Form the front and both sides of the inner oven in a benchtop gas chromatograph, which a 1,300 W heater has to bring to 300 °C at 30 °C a minute. With x from the centre plane, y rearward from the front insulation's inner face and z from the top of the oven's floor sheet, insulation board bears on the outside at x ±105 and y 0, the back sheet's front face is at y 152, and the deck's underside is at z 203.4; the deck has a mouth from x -104 to 104 and y 1 to 112, through which a column basket is lifted. The part holds up only the oven's floor and back sheets and a light baffle on the back, and 1,500 are needed a year.

Heating rate decides the thickness, as every gram of the wall has to be heated with the air. In 0.6 mm sheet it weighs 0.514 × 0.203 × 0.0006 × 7,900 = 0.5 kg, and at 0.5 K/s takes 0.5 × 500 × 0.5 = 125 W. Sheet of 1 mm would take about 205 W. Since it carries almost nothing, 0.6 mm is enough.

The material is stainless steel 304, which needs no coating that could burn off near the column.

I laser cut one blank and fold it to a U, 210 mm wide, 152 mm deep and 203.4 mm high. The two front corners are then bends and not seams. Only straight edges remain to be welded to floor, back and deck.

The inner faces are at x ±104.4 and y 0.6, which is 0.4 mm outside the deck's mouth. The deck thus covers the wall's cut top edge, and the basket can't catch on it. There are no holes for hot air to leak through.

The part in OpenSCAD (millimetres):

```openscad
// Oven wall. The brief's y = 0 lies at y = 51 here, and its z = 0 at z = 159.6.

$fn = 96;

T = 1;
T_LINER = 0.6;
DECK = 364;
LINER_X = 105;  // outside
LINER_Y = [51, 204];
LINER_Z = 159;
eps = 0.01;

t = T_LINER;
front = LINER_Y[0];
back = LINER_Y[1];
high = DECK - T - LINER_Z - T_LINER;

// The area within the wall's outer skin, moved in by inset, up to y = end.
// The bends have an outer radius of 2 * t.
module outline(inset, end) {
    hull() {
        for (s = [1, -1])
            translate([s * (LINER_X - 2 * t), front + 2 * t])
                circle(2 * t - inset);
        translate([-(LINER_X - inset), front + 2 * t])
            square([2 * (LINER_X - inset), end - front - 2 * t]);
    }
}

// The front sheet with a right-angle bend of radius t and a leg on each side.
translate([0, 0, LINER_Z + t])
    linear_extrude(high)
        difference() {
            outline(0, back - T);
            outline(t, back - T + eps);
        }
```
